The leg of a tidal turbine hinges between two cheek plates that stand out from its hull, and this piece stiffens the upstream edge of one cheek. Seen square to the cheek and measured from the hinge's axis, that edge starts at the hull, 1,772 mm inboard and 800 mm upstream, and runs straight until it touches a 330 mm radius round the hinge. The cheek is 38.1 mm thick; its cover plate's outer face lies 127 mm from the cheek's inner face, and stiffening ribs between the two end on this piece. The end plate of a cross beam meets its upstream side. The rotor's thrust pulls along the edge with up to about 370 kN. It works under water, and four are needed a year.

The edge is straight, so a plain strip does the job. It is cut from S355 plate and needs no bending.

A strip of 220 × 19.05 mm has 4,190 mm². Even if it carried the whole 370 kN without help from the cheek, it would see 88 MPa.

The width also has to span cheek and cover, which takes 127 mm. The 220 mm leaves a margin beyond both faces, so each plate can be fillet-welded to it.

It starts 12 mm from the hull, measured along the cheek's edge. The hull is round, so the strip's inner edge, 20 mm beyond the cheek's inner face, clears it by only 4 mm. From the strip's start the straight edge is 1,904 mm long, and the strip runs on 280 mm past the point where the cheek begins to curve, 2,184 mm in all. Over those 280 mm cheek and cover curve away from it, by 330 − √(330² − 280²) = 155 mm at its end, so nearly all of that length can't be welded to them and stiffens nothing. The strip could as well end with the straight edge, at 1,904 mm.

The part in build123d (millimetres):

```python
"""Fore flange.

Drawn from its own corner, not from the hinge's axis: x runs along the strip from its hull end toward the hinge,
y across its width, and z through its thickness, from the face that lies on the cheek's edge.
"""

import math
from build123d import *

T19 = 19.05
FIT_UP = 0.1  # gap at a welded seam
HULL_R = 1150
HINGE_OUT = 2850
CHEEK_Z = 400
CHEEK_R = 330
CHEEK_FORE = -800
CHEEK_AFT = 1150
FLANGE_W = 220


def rise(radius, offset):
    """How far a circle reaches at that offset from its middle."""
    return math.sqrt(radius ** 2 - offset ** 2)


def tangent(a, b):
    """Where a belt that runs anticlockwise leaves circle a and meets circle b, each (x, y, radius)."""
    way = math.atan2(b[1] - a[1], b[0] - a[0]) - math.acos((a[2] - b[2]) / math.dist(a[:2], b[:2]))
    return [(x + r * math.cos(way), y + r * math.sin(way)) for x, y, r in (a, b)]


def block(x0, x1, y0, y1, z0, z1, mode=Mode.ADD):
    with Locations(((x0 + x1) / 2, (y0 + y1) / 2, (z0 + z1) / 2)):
        Box(abs(x1 - x0), abs(y1 - y0), abs(z1 - z0), mode=mode)


def strip(length, width, thickness):
    with BuildPart() as part:
        block(0, length, 0, width, 0, thickness)
    return part.part


def hull_at(z):
    """x of the hull's skin, counted outward from the hinge's axis; z runs along that axis from midway between the cheeks."""
    return rise(HULL_R + FIT_UP, z) - HINGE_OUT


CHEEK_CORNERS = ((hull_at(CHEEK_Z), CHEEK_FORE, 0), (0, 0, CHEEK_R), (hull_at(CHEEK_Z), CHEEK_AFT, 0))


def flange_line(aft):
    """From the hull to the hinge, along the cheek's edge: its flange starts clear of the hull."""
    a, b = tangent(*CHEEK_CORNERS[1:])[::-1] if aft else tangent(*CHEEK_CORNERS[:2])
    way = (Vector(b) - Vector(a)).normalized()
    return Vector(a) + way * 12, Vector(b) + way * 280


aft = False

a, b = flange_line(aft)

result = strip((b - a).length, FLANGE_W, T19)
```
